To empty a ball mill, the user swaps the hatch cover for this part and turns the hatch downward. The ground product must run out while the balls stay in.

- Drum: 203 mm outside radius. The opening is 220 mm along the axis and 190 mm across, with 15 mm corners.
- Steel balls of 20 to 40 mm. Balls and batch weigh up to 1,900 N.
- Two M16 screws press on the part, on the hatch's centre line, 50 mm either side of its middle, with about 12.5 kN each when tightened to 40 N m.
- The bar that holds the screws passes 17 mm above the drum's surface.
- Brackets on the drum leave 330 mm of length.
- It gets wet with slurry and is lifted by hand.

One goes with each mill, 200 a year.

Balls down to 20 mm must stay in, so the slots are 8 mm wide. The plate is 8 mm S355, which passes under the bar, and a slot as wide as the plate is thick can still be laser cut cleanly.

There are 22 slots in two rows of eleven, at 19 mm pitch with 11 mm bridges. Each is about 71 mm long, and all lie within the opening, which gives some 12,500 mm² of open area. Between the rows a solid rib, 42 mm wide, takes the two screws.

The plate is 280 mm long and 76° of arc, rolled to the drum's 203 mm radius so that it lies flat on the shell. It overlaps the opening by 30 mm at each end. The stiffening bar under its rib lets it slide only 2.5 mm either way, so the opening stays covered.

It weighs about 5 kg. It is oiled, since the slurry would scour paint off. The plate by itself is too weak for the screws: the rib alone would reach 12,500 N × 60 mm / 448 mm³ = 1,670 MPa, the bridges alone about 790 MPa, and both sharing the load at best still some 540 MPa, where S355 yields at 355 MPa. So an S355 bar 30 mm wide, 20 mm deep and 215 mm long is welded along the rib's underside, where it stands in the opening; this brings the rib down to about 180 MPa. A 4 mm fillet weld runs the full length of both its sides and stays about 2 mm clear of the slots. Its ends are left unwelded, since a bead there would foul the opening's edge, 2.5 mm away. Bending under the screws and the charge is to be tested.

CAD program (CadQuery, mm):

```python
"""Screen."""

import cadquery as cq

DRUM_R = 203
COVER = (280, 76, 4)
SCREEN_T, SCREEN_SLOT, SLOT_ANGLE, SLOTS, SLOT_PITCH = 8, (8, 20, 2), 16, 11, 19
SCREEN_BAR = 30, 215, 20  # stiffens the rib against the screws; welded along both sides, not across its ends
SIDES = (-1, 1)


def curved_plate(size, radius, t):
    """A rounded rectangle rolled about y to this inside radius."""
    length, arc, corner = size
    return (
        cq.Workplane("YZ")
        .moveTo(0, radius + t / 2)
        .rect(length, t)
        .revolve(arc, (0, 0), (1, 0))
        .rotate((0, 0, 0), (0, 1, 0), -arc / 2)
        .edges("%LINE and (not |Y)")
        .fillet(corner)
    )


slot = curved_plate(SCREEN_SLOT, DRUM_R - 1, SCREEN_T + 2)
slot_row = (
    cq.Workplane("XY")
    .rarray(1, SLOT_PITCH, 1, SLOTS)
    .eachpoint(lambda loc: slot.val().moved(loc))
)

result = curved_plate(COVER, DRUM_R, SCREEN_T)
for s in SIDES:
    result = result.cut(slot_row.rotate((0, 0, 0), (0, 1, 0), s * SLOT_ANGLE))

# The bar is drawn 1 mm into the curved plate, so that the two join
bar_w, bar_l, bar_h = SCREEN_BAR
bar = (
    cq.Workplane("XY")
    .box(bar_w, bar_l, bar_h + 1, centered=(True, True, False))
    .translate((0, 0, DRUM_R - bar_h))
)
result = result.union(bar)
```
